Design the fixed front frame of a drive tray, 200,000 a year, V-0. From the tray's centre, underside and front face, it holds two upright 2.5 mm pins, 25.2 mm long with 0.2 mm chamfers and fitted from below: a lever's, 47 mm left and 8.5 mm back, loaded with 300 N 14.8 mm up, and a latch's, 34.3 mm right and 11.5 mm back. Behind faces 26 mm high and up to 2.9 mm deep, lever and latch are 22.4 mm high; they need stops at 42 and 12.5 degrees. A steel pan, 102.2 mm inside, brings a 0.8 mm floor to 6.5 mm back, under both pins, and 2.2 x 8 mm screws 17.5 mm back, 7.15 and 21.4 mm up. A 0.4 mm screen lies 20 mm back, with ears inside the pan's walls and a lip 9.3 mm back, reaching down to 26.2 mm. Its vents stand in columns 5.25 mm apart, one of them central; its spring fingers, above the frame, end 18 mm back and dip below 27 mm when pressed. A 4.5 mm coil spring pushes backwards 43.5 mm right and 13.5 mm up, and the lever's spring 43.3 mm left, 14.6 mm back and 4.5 mm up. Two light guides, 1.6 x 2.5 mm, end 52.75 mm right, 2.3 and 14.8 mm up. Air must pass through; the space is 111 x 27.8 mm.

Pin load and flame rating point to PBT-GF30 V0, injection moulded. The frame is 110 x 27 mm and ends 20 mm back. Two plates, 1.5 mm thick at the rear, hold the pins and leave the middle open for air.

Each pin seat is 2.6 mm wide, open below and stopped at 26.2 mm, so the pan's floor keeps the pin in without a clip. The lever's pin rests on the floor, with 0.9 mm of its full diameter in the upper plate. Measured from the middle of its hold in the lower plate, the load acts 13.25 mm up and the upper plate holds it 23.8 mm up, so that plate takes 300 x 13.25 / 23.8 = 167 N, which gives 167 / (2.5 x 0.9) = 74 MPa. The floor lies in a 0.8 mm rebate whose front edge passes the push to the pan.

A 2.4 mm rib stops the open lever. The end of the right rear wall stops the released latch, and a slope beside the light post stops the pressed one. Six 1 mm ribs back the screen. The screws cut into 1.9 mm holes 8.5 mm deep, and a tapered spigot centres the coil spring. Most walls have 1 degree of draft; slides form the flat top with its groove, the flat underside and the cross holes.

The part in CadQuery (millimetres):

```python
"""Bezel. An open frame that carries both pins, with the light post at its right end."""

from math import cos, radians, sin, sqrt, tan
import cadquery as cq

DRIVE_W = 101.6
SIDE_HOLE_RISE = 6.35
PAN_T, PAN_R = 0.8, 0.65
WALL_X = DRIVE_W / 2 + 0.3
FLOOR_X = WALL_X - PAN_R
TAB_Y = 14.4
TOP_TAB_Z = (19, 24.4)
APRON_Y = 6.5
SCREW_Z = PAN_T + SIDE_HOLE_RISE
WIDTH, HEIGHT, DEPTH, DRAFT, ROOT_R = 110, 27, 20, 1, 0.5
MID, PLATE, REBATE, LEAN = HEIGHT / 2, 2.3, 0.8, tan(radians(DRAFT))
BEZEL_Y, POST_Y, POST_X, POST_BACK, CORNER_R, SIDE_TAPER = 3.2, 1.2, 50.1, 9.5, 9, 0.5
BACK_X, BACK_Y, STOP_T, BOSS_Y, BOSS_X, BOSS_H, BOSS_WALL = -39, 17.6, 2.4, 14.6, 40.5, 9.5, 1.4  # rear walls, stop and bosses
PILOT_D = 1.9
PILOT_L = 8.5
SCREW_Y, SCREW_LEVELS = 17.5, (SCREW_Z, 21.4)
HUB_R = 2.7
PIN_SEAT = 2.6
SEAT_TOP = HEIGHT - REBATE
SEAM = 0.2
LEVER_X1 = 34.1
LEVER_AT = (-47, 8.5)
RIB_X0 = LEVER_X1 + SEAM
BUTTON_X1 = 47.9
BUTTON_T = 1.5
LATCH_AT = (RIB_X0, 11.5)
PRESS = 12.5
COIL_X = 43.5
SPIGOT_D = 3.2
SPIGOT_L = 2.5
SHIELD_T, SHIELD_R, SHIELD_W, LIP_Y, LIP_Z = 0.4, 0.4, 104.6, 9.3, HEIGHT - REBATE
SEAT_X = WALL_X - SHIELD_T
VENT_PITCH = (5.25, 4.4)
STAY_X, STAY_T = [(2 * i - 5.5) * VENT_PITCH[0] for i in range(6)], 1  # ribs of the bezel that back every second bar of the screen
RELIEF_Y = 15.5
PIPE_W, PIPE_H, PIPE_X, PIPE_Z, PIPE_PLAY = 1.6, 2.5, 52.75, (2.3, 14.8), 0.1


def sided(side, corners):
    """Corners of the right side (1), or their mirror image on the left (-1)."""
    return [(side * u, v) for u, v in corners]


def block(y0, y1, u0, u1, v0, v1, taper=0, radius=0):
    """A box sketched in x and z at y0 and run to y1, where it is narrower by the taper."""
    section = cq.Workplane("XZ", origin=((u0 + u1) / 2, y0, (v0 + v1) / 2)).rect(
        abs(u1 - u0) - 2 * radius, abs(v1 - v0) - 2 * radius
    )
    if radius:
        section = section.offset2D(radius)
    return section.extrude(y0 - y1, taper=taper)


def bezel_rooms():
    """What is cored from the rear: the hollow of the post, and at each side the seats for shield and pan and a pocket under the lower boss."""
    grow = (DEPTH - BEZEL_Y) * LEAN
    rooms = [block(DEPTH, BEZEL_Y, WALL_X + 2 * SEAM - grow, PIPE_X + PIPE_W / 2 + PIPE_PLAY + grow,
                   PIPE_Z[0] - PIPE_H / 2 - 0.15 - grow, HEIGHT - PLATE - 0.3 + grow, DRAFT, ROOT_R + grow)]
    top = HEIGHT - PLATE + SEAM
    x, outside = SEAT_X - (DEPTH - BOSS_Y) * LEAN, WIDTH / 2 + 2  # the seat's wall at the rear face
    for side, y in ((-1, TAB_Y - SEAM), (1, POST_BACK)):
        grow = (DEPTH - y) * LEAN
        foot = 0.6 + grow * (sqrt(2) - 1)
        pan_seat = [(x - 1, -1), (x - 1, foot), (x + 1, foot + 2), (outside, foot + 2), (outside, -1)]
        corner = [(SEAT_X - 0.6, DEPTH), (SEAT_X, DEPTH - 0.6), (SEAT_X, DEPTH)]
        rooms += [
            block(DEPTH, y, side * x, side * outside, -1, top + grow, DRAFT),
            cq.Workplane("XZ", origin=(0, DEPTH, 0)).polyline(sided(side, pan_seat)).close().extrude(DEPTH - y, taper=DRAFT),
            cq.Workplane("XY", origin=(0, 0, PAN_T)).polyline(sided(side, corner)).close().extrude(top - PAN_T),
            block(DEPTH, BOSS_Y + BOSS_WALL, side * (BOSS_X + BOSS_WALL), side * (SEAT_X - BOSS_WALL),
                  PLATE + SEAM, SCREW_Z - PILOT_D / 2 - BOSS_WALL, DRAFT, ROOT_R),
        ]
    return rooms


def pilot_holes(side, past=1):
    """The tapered holes for one side's screws, run on by past outside the seat."""
    lean = tan(radians(0.6))
    return [
        cq.Solid.makeCone(PILOT_D / 2 - PILOT_L * lean, PILOT_D / 2 + past * lean, PILOT_L + past,
                          cq.Vector(side * (SEAT_X - PILOT_L), SCREW_Y, z), cq.Vector(side, 0, 0))
        for z in SCREW_LEVELS
    ]


half, stop_x, low, high = WIDTH / 2, LEVER_AT[0] + HUB_R, PLATE - 0.5, HEIGHT - PLATE + 0.5
# The pressed button lies flat on a slope beside the post, which cuts into the plates' front edge
press, slope = radians(PRESS), tan(radians(PRESS))
reach_x, reach_y = BUTTON_X1 - LATCH_AT[0], BUTTON_T - LATCH_AT[1]
pad_x = LATCH_AT[0] + reach_x * cos(press) - reach_y * sin(press)
pad_y = LATCH_AT[1] + reach_x * sin(press) + reach_y * cos(press)
landing = [(pad_x - (pad_y - BEZEL_Y) / slope, BEZEL_Y), (POST_X, pad_y + (POST_X - pad_x) * slope)]

bezel = (
    cq.Workplane("XY")
    .polyline([(-half, DEPTH), (SIDE_TAPER - half, BEZEL_Y), *landing, (POST_X + SEAM, POST_Y),
               (half - SIDE_TAPER, POST_Y), (half, DEPTH)])
    .close()
    .extrude(HEIGHT)
)
bezel = bezel.edges("|Z").edges(cq.selectors.NearestToPointSelector((SIDE_TAPER - half, BEZEL_Y, MID))).fillet(CORNER_R)
bezel = bezel.edges("|Z").edges(cq.selectors.NearestToPointSelector((half - SIDE_TAPER, POST_Y, MID))).fillet(0.3)

# The opening widens to the front
grow = DEPTH * LEAN
bezel = bezel.cut(block(0, DEPTH, -WIDTH, POST_X - 0.75 + grow, PLATE - grow, HEIGHT - PLATE + grow, DRAFT, ROOT_R + grow))

# A rib on the left rear wall stops the open lever, and the end of the right one the released button.
bezel = bezel.union(block(DEPTH, BOSS_Y, stop_x, stop_x + STOP_T, BOSS_H - 1, TOP_TAB_Z[0] + 1, DRAFT))
for x0, x1 in ((stop_x + 1, BACK_X), (LATCH_AT[0] + HUB_R, SEAT_X)):
    bezel = bezel.union(block(DEPTH, BACK_Y, x0, x1, low, high))
for x in STAY_X:
    bezel = bezel.union(block(DEPTH, BACK_Y, x - STAY_T / 2, x + STAY_T / 2, low, high, DRAFT))
for side in (-1, 1):
    for z0, z1 in ((low, BOSS_H), (TOP_TAB_Z[0], high)):
        bezel = bezel.union(block(DEPTH, BOSS_Y, side * BOSS_X, side * WALL_X, z0, z1, DRAFT))
spigot = cq.Solid.makeCone(SPIGOT_D / 2, SPIGOT_D / 2 - 0.3, SPIGOT_L, cq.Vector(COIL_X, BACK_Y, MID), cq.Vector(0, -1, 0))
bezel = bezel.union(cq.Workplane(obj=spigot))
for room in bezel_rooms():
    bezel = bezel.cut(room)

# Groove for the shield's lip, relief under the fingers, rebate for the pan's floor
lip = LIP_Y + SHIELD_T + SEAM
groove = [(LIP_Y - SEAM, HEIGHT), (LIP_Y - SEAM, LIP_Z), (lip, LIP_Z), (lip, HEIGHT - SHIELD_R), (lip + SHIELD_R, HEIGHT)]
relief = [(RELIEF_Y, LIP_Z), (DEPTH, LIP_Z), (DEPTH, HEIGHT), (RELIEF_Y, HEIGHT)]
for section in (groove, relief):
    bezel = bezel.cut(
        cq.Workplane("YZ", origin=(-SHIELD_W / 2 - SEAM, 0, 0)).polyline(section).close().extrude(SHIELD_W + 2 * SEAM)
    )
bezel = bezel.cut(block(DEPTH, APRON_Y, -FLOOR_X, FLOOR_X, 0, PAN_T))

pipes = (
    cq.Workplane("XZ", origin=(0, POST_Y, 0))
    .pushPoints([(PIPE_X, z) for z in PIPE_Z])
    .ellipse(PIPE_W / 2 + PIPE_PLAY, PIPE_H / 2 + PIPE_PLAY)
    .extrude(POST_Y - BEZEL_Y)
)
pins = cq.Workplane("XY").pushPoints([LEVER_AT, LATCH_AT]).circle(PIN_SEAT / 2).extrude(SEAT_TOP)
bezel = bezel.cut(pipes).cut(pins)
for hole in pilot_holes(-1) + pilot_holes(1):
    bezel = bezel.cut(cq.Workplane(obj=hole))

result = bezel
```
